A 9.4 kg battery slides out of a cage on a drone's side. The door that keeps it in must open without tools, stay attached and hang out of the way. 200 a year, outdoors.

From the pivot axis, upward, and from the cage's front face, backward:
- Side plates: 233 mm apart inside. The cage reaches from 30 mm below the pivot to 215 mm above it.
- Pivots: a 4 mm shoulder screw with an M3 thread through each side plate, 11 mm back.
- Latches: a 5 mm spring pin through each side plate, 187 mm up and 11 mm back.
- The door swings down past 180°, until it hangs below the battery's path.
- The battery leaves 14 mm free at each side, but its side ribs begin 23 mm back. They run from 9.5 to 173.5 mm up, and pass over the pivots as it slides out.
- Load: 185 N outward, the battery at 2 g.
- Air must pass for cooling.

The swing shapes this door. After half a turn its panel hangs under the cage, so the panel must start farther from the pivot than the cage's lower edge. The edge is at 30 mm and the panel starts at 32 mm. Two arms, 14 mm wide, carry on down to the pivots. When the door hangs, their round ends stand 7 mm above the pivot axis, 2.5 mm under the battery's ribs.

It is one sheet of 5052-H32, 1.5 mm thick, laser-cut and flanged on the brake. This alloy bends without cracking, and there is no tool to pay for.

- Side flanges 18 mm deep stiffen the panel against the battery's push, hold the pivots and latch holes, and stay in front of the battery's ribs.
- The door is 232 mm wide, 0.5 mm clear of each side plate.
- Latch holes are 5.5 mm for the 5 mm pins. The pivot holes take self-clinching M3 nuts, which stay in the sheet. The screws turn with the door and could work out of them, so they go in with thread locker.
- Twenty-seven slots, 44 by 7 mm, let air through.

Edges are broken on both faces, since hands hold them.

CAD program (FreeCAD, mm):

```python
"""Cage door. Its x runs up from the pivot; each flange goes on as an arm to there."""

import math
import FreeCAD as App
import Part
from FreeCAD import Vector

CLINCH_HOLE = 4.2
SHEET_BEND = 2
LEG_Y = 125
EARS_W = 14
CAGE_Z = (545, 790)
CAGE_Y = LEG_Y - EARS_W / 2
FLANGE = 18
RIVET_IN = 11
CAGE_T = 1.5
CAGE_WINDOW = (30, 42, 3)
DOOR_PIVOT_S, DOOR_LATCH_S = 575, 762
DOOR_LOW = 607
DOOR_ARM = 14
DOOR_PLAY = 0.5
PLUNGER_PIN = 5
SLOT_W = 7
LEFT = Vector(0, 1, 0)


def drill(shape, d, depth, along, *places):
    return shape.cut([Part.makeCylinder(d / 2, depth, at, along) for at in places])


def flange(angle, reach, span, height, t):
    """A flange bent square to a sheet on z = 0: its outer face lies at reach in the direction angle, and its edge at height."""
    r = SHEET_BEND
    x, z = reach - t - r, t + r
    s = math.sqrt(0.5)

    def point(px, pz):
        return Vector(px, span[0], pz)

    outer = Part.Arc(point(x, 0), point(x + (r + t) * s, z - (r + t) * s), point(reach, z)).toShape()
    inner = Part.Arc(point(reach - t, z), point(x + r * s, z - r * s), point(x, t)).toShape()
    leg = Part.makePolygon([point(reach, z), point(reach, height), point(reach - t, height), point(reach - t, z)])
    end = Part.makeLine(point(x, t), point(x, 0))
    section = Part.Face(Part.Wire([outer] + leg.Edges + [inner, end]))
    bent = section.extrude(Vector(0, span[1] - span[0], 0))
    return bent.rotated(Vector(0, 0, 0), Vector(0, 0, 1), angle)


CAGE_INSIDE = CAGE_Y - CAGE_T
DOOR_Y = CAGE_INSIDE - DOOR_PLAY


def cage_panel(ends, flange_ends, slots, holes, reach=CAGE_INSIDE):
    """A slotted panel whose flanges lie along the cage's side plates; y runs from one to the other."""
    half = reach - CAGE_T - SHEET_BEND
    panel = Part.makeBox(ends[1] - ends[0], 2 * half, CAGE_T, Vector(ends[0], -half, 0))
    panel = panel.multiFuse([
        flange(90, reach, (-flange_ends[1], -flange_ends[0]), FLANGE, CAGE_T),
        flange(270, reach, flange_ends, FLANGE, CAGE_T),
    ]).removeSplitter()
    windows = []
    for x, y, length, height in slots:
        window = Part.makeBox(length, height, CAGE_T + 2, Vector(x - length / 2, y - height / 2, -1))
        upright = [e for e in window.Edges if e.BoundBox.ZLength > CAGE_T + 1]
        windows.append(window.makeFillet(CAGE_WINDOW[2], upright))
    panel = panel.cut(windows)
    for d, x in holes:
        panel = drill(panel, d, 2 * CAGE_Y, LEFT, Vector(x, -CAGE_Y, RIVET_IN))
    return panel


def door_arm(length, y):
    """An arm from the pivot to the flange's end, round about the pivot."""
    r = DOOR_ARM / 2
    top, bottom = Vector(0, y, RIVET_IN + r), Vector(0, y, RIVET_IN - r)
    tip = Part.Arc(top, Vector(-r, y, RIVET_IN), bottom).toShape()
    sides = Part.makePolygon([bottom, bottom + Vector(length, 0, 0), top + Vector(length, 0, 0), top])
    return Part.Face(Part.Wire([tip] + sides.Edges)).extrude(Vector(0, CAGE_T, 0))


low, high = DOOR_LOW - DOOR_PIVOT_S, CAGE_Z[1] - DOOR_PIVOT_S
slots = [((low + high) / 2 + i * 56, j * 24, 44, SLOT_W) for i in (-1, 0, 1) for j in range(-4, 5)]
door = cage_panel((low, high), (low, high - 4), slots, [(PLUNGER_PIN + 0.5, DOOR_LATCH_S - DOOR_PIVOT_S)], DOOR_Y)
door = door.multiFuse([door_arm(low, y) for y in (-DOOR_Y, DOOR_Y - CAGE_T)]).removeSplitter()
door = drill(door, CLINCH_HOLE, 2 * CAGE_Y, LEFT, Vector(0, -CAGE_Y, RIVET_IN))

result = door
Part.show(result)
```
